Job: the left side of a robot body, carrying one wheel drive and a circuit board. 50 a year, indoors.

Datum: middle of the lower edge, outer face, x rearward. Corners at x = ±103.5; the walls turn 45 degrees at the front, 53 at the rear. Floor to deck: 114.3 mm.

- M3 holes, 3.2 mm behind the face. Floor: x = -95.5, -59.5, -16.5, 17.5, 39.5, 96.5. Deck: -95.5, -59.5, -16.5, 25.5, 85.5, 96.5.
- Floor pins, 3 mm, 5.2 high, at x = ±76.5. Deck locating hole, 3.2 mm, at x = 12.
- Motor carrier, from inside: spigot 47.92 mm, 6 long, centred on the axle at (57.5, 34.24). M3 threads at (±37, 0) and (±26, ±26) from the axle.
- Board pillars, M3, inside: (-72.5, 60) and (-30.5, 60).

The wheel pushes up with 55 N, 18 mm outside the face.

The wheel's load enters here, so the motor carrier gets a proper seat: a 48 mm bore round its spigot, with a lead-in on the inner side. Below the bore 10 mm of metal remains. The spigot takes the 55 N. The screws take the tilt: 55 N at 24 mm from the inner face is 1.3 Nm, or about 26 N over the 52 mm between upper and lower rows.

The wall is 6061 flat bar, 6.35 mm thick, mitred at 22.5 degrees in front and 26.5 at the rear, then squared and bored on the mill. That thickness leaves 1.7 mm beside the M3 threads in the edges.

The lower threads follow the floor's own pattern. With the deck's pattern, a thread at x = 85.5 would run into the carrier's screw hole at 83.5. The screw holes are 3.4 mm. Holes for two floor pins and a reamed seat for one deck pin locate the wall.

The model, in FreeCAD:

```python
"""Left wall."""

import math
import FreeCAD as App
import Part
from FreeCAD import Vector

M3, M3_CORE, M3_FREE = 3, 2.5, 3.4
TAP_RUN = 3  # a blind hole is drilled this much deeper than its thread
LEAD_IN = 0.5
PLATE_T = 4.76
WALL_T, WALL_H = 6.35, 114.3  # 1/4 inch flat bar with both edges milled square
CLEARANCE = 62
FLOOR_Z = CLEARANCE + PLATE_T
FRONT_X, FRONT_Y = -168, 89
REAR_X, REAR_Y = 183, 77
SIDE_Y, SIDE_FROM, SIDE_TO = 166, -91, 116
CORNERS = [(FRONT_X, FRONT_Y), (FRONT_X, -FRONT_Y), (SIDE_FROM, -SIDE_Y), (SIDE_TO, -SIDE_Y),
           (REAR_X, -REAR_Y), (REAR_X, REAR_Y), (SIDE_TO, SIDE_Y), (SIDE_FROM, SIDE_Y)]
FRONT, FRONT_LEFT, LEFT, REAR_LEFT, REAR, REAR_RIGHT, RIGHT, FRONT_RIGHT = range(8)
SEAM = 0.3  # off each mitred end, for the saw's scatter
EDGE_TAP = 9
END_SCREW = 15  # from a panel's corner to its outer screws
SIDE_SCREWS_X = (-83, -47, -4, 38, 98, 109)
SIDE_SCREWS_BELOW_X = (-83, -47, -4, 30, 52, 109)  # clear of the motor plate's seat and screws
DOWEL_D = 3
END_DOWEL = 27
DOWEL_SEAT, DOWEL_HOLE, DOWEL_DEPTH = 2.98, 3.2, 7
TOP_DOWEL = 12
TOP_DOWEL_SEAT = 9
WHEEL_D = 202
AXLE_X, AXLE_Z = 70, WHEEL_D / 2
WALL_BORE = 48
MOTOR_PLATE_SCREWS = [(-37, 0), (37, 0), *[(x, y) for x in (-26, 26) for y in (-26, 26)]]
DRIVER_X = -39
DRIVER_H = 60
DRIVER_HOLES = [(-21, 0), (21, 0)]


def tapped_m3(depth, place, direction):
    thread = Part.makeCylinder(M3 / 2, depth, place, direction)
    return thread.fuse(Part.makeCylinder(M3_CORE / 2, depth + TAP_RUN, place, direction))


def countersunk_hole(radius, sink_radius, depth, place, direction):
    """A hole with a 90 degree countersink."""
    hole = Part.makeCylinder(radius, depth, place, direction)
    return hole.fuse(Part.makeCone(sink_radius, 0, sink_radius, place, direction))


def wall_run(wall):
    return Vector(*CORNERS[(wall + 1) % 8]) - Vector(*CORNERS[wall % 8])


def wall_mitres(wall):
    return [wall_run(k).getAngle(wall_run(k + 1)) / 2 for k in (wall - 1, wall)]


def along_side(wall, x):
    return (x - (SIDE_FROM + SIDE_TO) / 2) * (1 if wall == LEFT else -1)


def edge_screws(wall, below=False):
    if wall in (LEFT, RIGHT):
        return [along_side(wall, x) for x in (SIDE_SCREWS_BELOW_X if below else SIDE_SCREWS_X)]
    return [k * (wall_run(wall).Length / 2 - END_SCREW) for k in (-1, 0, 1)]


def edge_dowels(wall):
    """Place along the panel, height of the edge and way into it; the rear corner panel stands on either edge."""
    edges = [(0, 1), (WALL_H, -1)] if wall == REAR_LEFT else [(0, 1)]
    return [(k * (wall_run(wall).Length / 2 - END_DOWEL), height, way) for height, way in edges for k in (-1, 1)]


def top_dowel(wall):
    return -TOP_DOWEL if wall == RIGHT else TOP_DOWEL


def top_dowel_seats(wall):
    """As edge_dowels, for the dowel that is pressed into the panel."""
    return [(top_dowel(wall), WALL_H, -1)] + [(-top_dowel(wall), 0, 1)] * (wall == REAR_LEFT)


def side_holes(wall):
    """The axle's place in a side wall, and the screws of motor plate and driver board."""
    axle = (along_side(wall, AXLE_X), AXLE_Z - FLOOR_Z)
    return axle, [(axle[0] + x, axle[1] + y) for x, y in MOTOR_PLATE_SCREWS] + [(along_side(wall, DRIVER_X + x), DRIVER_H + y) for x, y in DRIVER_HOLES]


def panel_blank(wall):
    """A length of flat bar, mitred at both ends and tapped in both edges."""
    half = wall_run(wall).Length / 2 - SEAM
    start, end = (WALL_T * math.tan(a) for a in wall_mitres(wall))
    profile = Part.makePolygon([Vector(-half, 0, 0), Vector(start - half, 0, -WALL_T),
                                Vector(half - end, 0, -WALL_T), Vector(half, 0, 0), Vector(-half, 0, 0)])
    blank = Part.Face(profile).extrude(Vector(0, WALL_H, 0))
    holes = []
    for height, way in ((0, 1), (WALL_H, -1)):
        for x in edge_screws(wall, below=height == 0):
            holes.append(tapped_m3(EDGE_TAP, Vector(x, height, -WALL_T / 2), Vector(0, way, 0)))
    for x, height, way in edge_dowels(wall):
        holes.append(countersunk_hole(DOWEL_HOLE / 2, DOWEL_D / 2 + LEAD_IN, DOWEL_DEPTH,
                                      Vector(x, height, -WALL_T / 2), Vector(0, way, 0)))
    for x, height, way in top_dowel_seats(wall):  # reamed
        holes.append(countersunk_hole(DOWEL_SEAT / 2, DOWEL_D / 2 + 0.3, TOP_DOWEL_SEAT,
                                      Vector(x, height, -WALL_T / 2), Vector(0, way, 0)))
    return blank.cut(holes)


axle, screws = side_holes(LEFT)
holes = [countersunk_hole(WALL_BORE / 2, WALL_BORE / 2 + LEAD_IN, 2 * WALL_T, Vector(*axle, -WALL_T), Vector(0, 0, 1))]
for x, y in screws:
    holes.append(Part.makeCylinder(M3_FREE / 2, 3 * WALL_T, Vector(x, y, -2 * WALL_T)))
wall = panel_blank(LEFT).cut(holes)

result = wall.removeSplitter()
Part.show(result)
```
